- Leads grease from a nipple in a cover's roof down to the slotted indexing wheel below, so that the drive can be greased with the cover on.
- Datum: the nipple's upright axis, and the underside of the roof, which is 2 mm steel sheet.
- Nipple: M6, its thread reaching 7 mm down from the roof's upper face.
- Wheel: its upper face is 62 mm below the roof. Whenever it rests at a station, the flank of a slot stands 6.3 mm to one side of the nipple's axis. Rollers running in the slots spread the grease.
- The wheel turns and must not be touched.
- The part hangs from the roof and comes off with it.
- Load: grease-gun pressure, every 500 hours.
- 200 a year.

The grease has to arrive beside the nipple's axis, not under it, so a straight tube would miss the flank. I use a solid piece of S235 flat bar, 20 x 12 mm, with the way drilled inside it. It needs no bending, and welds squarely to the roof.

It is 60 mm long and ends 2 mm above the wheel: close enough for the grease to land on the flank, and clear of it when it turns.

From above, a 5 mm hole goes 38 mm down. From below, a 3 mm hole starts 7 mm off the axis and slants up to meet it. Its mouth lies across the slot's edge, so grease reaches the flank at every station.

The upper end is tapped M6, 8 mm deep. The nipple's thread enters 5 mm of that, after the sheet. Beside the thread 3 mm of steel remain on the thin sides. Sawing and drilling in a jig suit 200 a year.

The model, in FreeCAD:

```python
"""Grease pipe. Welded under the cover, it leads the nipple's grease onto a slot's flank; the rollers carry it to the others."""

import FreeCAD as App
import Part
from FreeCAD import Vector
from math import radians, tan

PITCH = {2.5: 0.45, 3: 0.5, 4: 0.7, 5: 0.8, 6: 1, 8: 1.25, 10: 1.5, 12: 1.75, 16: 2}
WHEEL_Z = 46
WHEEL_T = 12
SHEET = 2
COVER_TOP = 122
WALL_TOP = COVER_TOP - SHEET
PIPE_W, PIPE_T, PIPE_L, PIPE_BORE_L, PIPE_THREAD_L = 20, 12, WALL_TOP - WHEEL_Z - WHEEL_T - 2, 38, 8
NOZZLE_OFFSET, NOZZLE_BORE = 7, 3  # at every station the outlet stands over a slot's flank
DOWN = Vector(0, 0, -1)


def drill(d, depth, point, way):
    """A blind hole that ends in the drill's point."""
    hole = Part.makeCylinder(d / 2, depth, point, way)
    tip = Part.makeCone(d / 2, 0, d / 2 / tan(radians(59)), point + way * depth, way)
    return hole.fuse(tip)


NOZZLE_WAY = Vector(0, NOZZLE_OFFSET, PIPE_BORE_L - PIPE_L)
NOZZLE_DIR = NOZZLE_WAY * (1 / NOZZLE_WAY.Length)
NOZZLE = Vector(0, NOZZLE_OFFSET, -PIPE_L) + NOZZLE_DIR

pipe = Part.makeBox(PIPE_T, PIPE_W, PIPE_L, Vector(-PIPE_T / 2, (NOZZLE_OFFSET - PIPE_W) / 2, -PIPE_L))
pipe = pipe.cut(Part.makeCylinder(6 / 2, PIPE_THREAD_L, Vector(0, 0, 0), DOWN))
pipe = pipe.cut(drill(6 - PITCH[6], PIPE_BORE_L, Vector(0, 0, 0), DOWN))
pipe = pipe.cut(drill(NOZZLE_BORE, NOZZLE_WAY.Length + 1, NOZZLE, NOZZLE_DIR * -1))

result = pipe
Part.show(result)
```
